- Floor of a rover's electronics bay. Datum: its top face, at the middle of the frame's rear plane; y forward, z up.
- Rear rail: front face at y = 20, from z = -22 to -2, M4 nut slot at z = -12.
- Side walls: inner faces at x = ±85 from y = 88 forward, with flanges below at z = -2. M4 screws at x = ±74, y = 100, 180, 250.
- Frame side rails: inner faces at x = ±110.
- Front wall: outer face at y = 268.
- Computer pillars: M3 at x = ±58, y = 76 and 134.
- Radio: M3 at x = 54, y = 195 and 231.
- Battery tray: M4 screws from above at x = ±80, y = 76.
- Equipment 1.1 kg, jolts of 3 g. Sand below, no standing water.
- One per rover, 20 a year.

Equipment of 1.1 kg at 3 g is 32 N. Across the 148 mm between side screws that makes 1.2 N m; if only 100 mm of the sheet's length carries it, 2 mm gives 18 MPa. So 2 mm 5052 is enough. It is laser-cut and bent once.

The rear edge turns down 20 mm and lies against the rail's face, where two screws at x = ±70 hold it. This takes the load at the battery's end, where the side walls do not reach.

Forward of y = 84 the sheet is 165 mm wide and drops between the walls with 2.5 mm a side. Behind that it widens to 212 mm and closes the bay to within 4 mm of the side rails. The step stops 4 mm short of the walls' rear edges.

Pillars and radio are screwed from below through 3.4 mm holes. The tray's screws come from above, so they get 5.4 mm holes for pressed-in nuts.

CAD program (CadQuery, mm):

```python
"""Floor. Origin: on the top face, under the middle of the cage's rear face."""

import cadquery as cq

CLEAR = {3: 3.4, 4: 4.5, 5: 5.5, 10: 10.5}
CLINCH_HOLE = 5.4
SHEET = 2
BEND_R = 2
CORNER_R = 3
PROFILE = 20
CROSS_RAIL = 220
CORNER_POST = 100
CLEARANCE = 75
HALF = PROFILE / 2
RAIL_X = CROSS_RAIL / 2 + HALF
RAIL_Z = (CLEARANCE + HALF, CLEARANCE + CORNER_POST + 3 * HALF)
PANEL_Y = (88, 268)
FLOOR_Z = CLEARANCE + PROFILE + SHEET
FLOOR_HALF, WING_HALF, WING_Y, FLOOR_FLANGE, FLOOR_FIX_X = 82.5, 106, 84, 20, 70
FLOOR_SCREW_X, FLOOR_SCREW_Y = 74, (100, 180, 250)
BATTERY_Y = 46
TRAY_EAR = (80, 30, 6)
COMPUTER_Y = 105
PILLAR_AT = (58, 29)
RADIO_AT = (62, 213)
RADIO_HOLES = ((-8, -18), (-8, 18))
SIDES = (1, -1)

PILLARS_AT = [(s * PILLAR_AT[0], COMPUTER_Y + k * PILLAR_AT[1]) for s in SIDES for k in SIDES]
RADIO_SCREWS_AT = [(RADIO_AT[0] + x, RADIO_AT[1] + y) for x, y in RADIO_HOLES]
TRAY_SCREWS_AT = [(s * TRAY_EAR[0], BATTERY_Y + TRAY_EAR[1]) for s in SIDES]

front = PANEL_Y[1]
right = [(FLOOR_HALF, front), (FLOOR_HALF, WING_Y), (WING_HALF, WING_Y), (WING_HALF, 0)]
outline = (
    cq.Workplane("XY")
    .polyline(right + [(-x, y) for x, y in right[::-1]])
    .close()
    .extrude(-FLOOR_FLANGE)
    .edges("|Z")
    .fillet(CORNER_R)
)

# The section of the bent sheet, from the foot of the flange
outer_r = BEND_R + SHEET
floor = (
    cq.Workplane("YZ")
    .moveTo(PROFILE, -FLOOR_FLANGE)
    .vLineTo(-outer_r)
    .tangentArcPoint((outer_r, outer_r))
    .hLineTo(front + PROFILE)
    .vLineTo(-SHEET)
    .hLineTo(PROFILE + outer_r)
    .tangentArcPoint((-BEND_R, -BEND_R))
    .vLineTo(-FLOOR_FLANGE)
    .close()
    .extrude(RAIL_X, both=True)
    .intersect(outline)
)

for points, d in (
    ([(s * FLOOR_SCREW_X, y) for s in SIDES for y in FLOOR_SCREW_Y], CLEAR[4]),
    (PILLARS_AT + RADIO_SCREWS_AT, CLEAR[3]),
    (TRAY_SCREWS_AT, CLINCH_HOLE),
):
    floor = floor.cut(cq.Workplane("XY").pushPoints(points).circle(d / 2).extrude(-FLOOR_FLANGE))

flange_holes = (
    cq.Workplane("XZ", origin=(0, PROFILE, 0))
    .pushPoints([(s * FLOOR_FIX_X, RAIL_Z[0] - FLOOR_Z) for s in SIDES])
    .circle(CLEAR[4] / 2)
    .extrude(-SHEET)
)

result = floor.cut(flange_holes)
```
